On a draw-out circuit breaker a pointer shows connected, test or isolated. This part turns the pointer as the steel plate that moves the breaker slides underneath.

- It stands on the plate and travels with it: 20 mm back from connected to test, 28 mm to isolated.
- The pointer's shaft runs along the travel, 15 mm above the plate. A 2 mm pin crosses the shaft's axis and reaches 11 mm to one side. A light spring presses it down onto this part.
- The pin must point 45° up when connected, lie level in test and point 45° down when isolated.
- The part's face farther from the shaft is 5 mm beside the shaft's axis.
- When connected, the plate's front edge is 32 mm ahead of the pin.
- Position errors of 0.2 mm at either end of the travel must not move the pointer.
- Indoors; 3,000 a year.

Three pin angles have to come out of one straight movement, so the part is a cam with three heights, laser-cut from 1.5 mm DC01. It is welded upright on the steel plate and zinc-plated with it.

The heights follow from the pin's underside. With the pin 45° up, the edge nearer the shaft touches it, 3.5 mm out: 15 + 3.5 - 1.4 = 17.1 mm, made 17.05. Level, the pin's underside is at 14 mm, and the cam is 13.9. With the pin 45° down, the far edge touches, 5 mm out: 15 - 5 - 1.4 = 8.6 mm, made 8.5.

Both ends of the profile are flat, so a small error in the end position leaves the pointer still. Test is the corner between two slopes. The one towards isolated is steeper, about 36°, because the pointer has only 8 mm of travel there for its second 45°.

The foot is 37 mm long and starts at the plate's front edge.

The part in build123d (millimetres):

```python
"""Pointer ramp, as it stands when connected.

X starts at the face farther from the shaft and runs towards the shaft; Z is up from the plate's top.
Y runs back, with the plate's front edge at 82 and the pin at 114.
"""

import math
from build123d import *

LEAD_PITCH = 2
CRANK_TURNS = 14
TEST_TURNS = 10
POINTER_PIN_Y = 114
PLANES = {"X": Plane.YZ, "Y": Plane.XZ, "Z": Plane.XY}
WAYS = {"X": Vector(1, 0, 0), "Y": Vector(0, 1, 0), "Z": Vector(0, 0, 1)}


def poly(points, r=0):
    """A polygon with corners of radius r; a point's third number is a radius of its own."""
    corners = [p[:2] for p in points]
    left_turning = sum(a[0] * b[1] - a[1] * b[0] for a, b in zip(corners, corners[1:] + corners[:1])) > 0
    with BuildSketch(mode=Mode.PRIVATE) as sketch:
        Polygon(*(corners if left_turning else corners[::-1]), align=None)
        for point in points:
            if radius := point[2] if len(point) > 2 else r:
                fillet(sketch.vertices().sort_by_distance((*point[:2], 0))[0], radius)
    return sketch.sketch


def pad(axis, start, end, sketches, draft=0, mode=Mode.ADD):
    """Extrudes sketches along an axis from start to end; with draft they narrow toward the end."""
    way = WAYS[axis] * math.copysign(1, end - start)
    place = Location(WAYS[axis] * start) * PLANES[axis].location
    faces = [face.moved(place) for sketch in (sketches if isinstance(sketches, list) else [sketches]) for face in sketch.faces()]
    extrude([face if face.normal_at().dot(way) > 0 else -face for face in faces], abs(end - start), dir=way, taper=draft, mode=mode)


connected, test, out = (POINTER_PIN_Y - turns * LEAD_PITCH for turns in (0, TEST_TURNS, CRANK_TURNS))
with BuildPart() as part:
    pad("X", 0, 1.5, poly([(out - 4, 0), (connected + 5, 0), (connected + 5, 17.05), (connected - 2, 17.05), (test, 13.9), (out + 0.5, 8.5), (out - 4, 8.5)]))

result = part.part
```
